Please design the piece that holds the robot's battery down. The user removes it by hand to lift the battery out.

Take the tub floor under the battery's centre as datum. The battery is 250 mm across the robot, 165 along it, and its top is at 81.9. It weighs 4.6 kg. Two posts stand 142 to the left and right, 85 high, each with an M5 thread in its top. Star knobs with M5 × 10 studs screw into them; the Ø25 heads begin 8 above the seat.

A foam pad, 240 × 30 × 4.5, goes between this piece and the battery and should be squeezed by about a third. Lifting loops rise from the battery, starting 30 ahead of and behind its centre. The lid is 35 above the posts.

Van knocks of 3 g push up with 135 N. The bay is mostly dry. 400 a year.

The span between posts is 284 mm, so stiffness decides the section. With 135 N spread over the pad, the middle sees about 5.5 N m. A flat strip 40 × 1.9 mm would reach 230 MPa and stay bent. Turning up both long edges to a 12 mm channel brings that down to about 40 MPa in the same sheet.

It is 5052-H32, laser cut with two bends. The 40 mm width passes between the lifting loops with 10 mm to spare on each side. The flanges point up, so the underside is flat for the pad, and the 36 mm between them takes the Ø25 knobs.

Resting on the posts, the underside is 3.1 mm above the battery, which squeezes the 4.5 mm pad by a third. Two 5.5 mm holes take the knobs' studs, and the ends run 11 mm past them.

CAD program (FreeCAD, mm):

```python
"""Battery strap. x is forward, y to the left, z up; the tub floor under the battery's centre lies at x = -190, z = 20.66."""

import FreeCAD as App
import Part
from FreeCAD import Vector

PLATE = 2.66
SKIN = 1.9
CLEAR = {3: 3.4, 4: 4.5, 5: 5.5, 6: 6.6, 8: 9, 10: 11}
TUB_LOW = 18
FLOOR = TUB_LOW + PLATE
BATTERY_X = -190
STRAP_W = 40
STRAP_H = 12
STRAP_Y = 142
STRAP_END = 11
POST_L = 85
STRAP_Z = FLOOR + POST_L
SIDES = (-1, 1)  # right, left


def rounded_block(x0, x1, y0, y1, z0, z1, radius):
    """A block whose two long bottom edges are rounded."""
    block = Part.makeBox(x1 - x0, y1 - y0, z1 - z0, Vector(x0, y0, z0))
    edges = [e for e in block.Edges
             if abs(e.CenterOfMass.z - z0) < 1e-6 and abs(e.Length - (y1 - y0)) < 1e-6]
    return block.makeFillet(radius, edges)


POSTS = [Vector(BATTERY_X, s * STRAP_Y, FLOOR) for s in SIDES]
KNOBS = [p + Vector(0, 0, POST_L + SKIN) for p in POSTS]

back, front, top = BATTERY_X - STRAP_W / 2, BATTERY_X + STRAP_W / 2, STRAP_Z + STRAP_H
end = STRAP_Y + STRAP_END
outside = rounded_block(back, front, -end, end, STRAP_Z, top, 2 * SKIN)
inside = rounded_block(back + SKIN, front - SKIN, -end - 1, end + 1, STRAP_Z + SKIN, top + 1, SKIN)
strap = outside.cut(inside)
for p in KNOBS:
    # through the skin, with 1 mm to spare on either side
    strap = strap.cut(Part.makeCylinder(CLEAR[5] / 2, SKIN + 2, p + Vector(0, 0, 1), Vector(0, 0, -1)))

result = strap.removeSplitter()
Part.show(result)
```
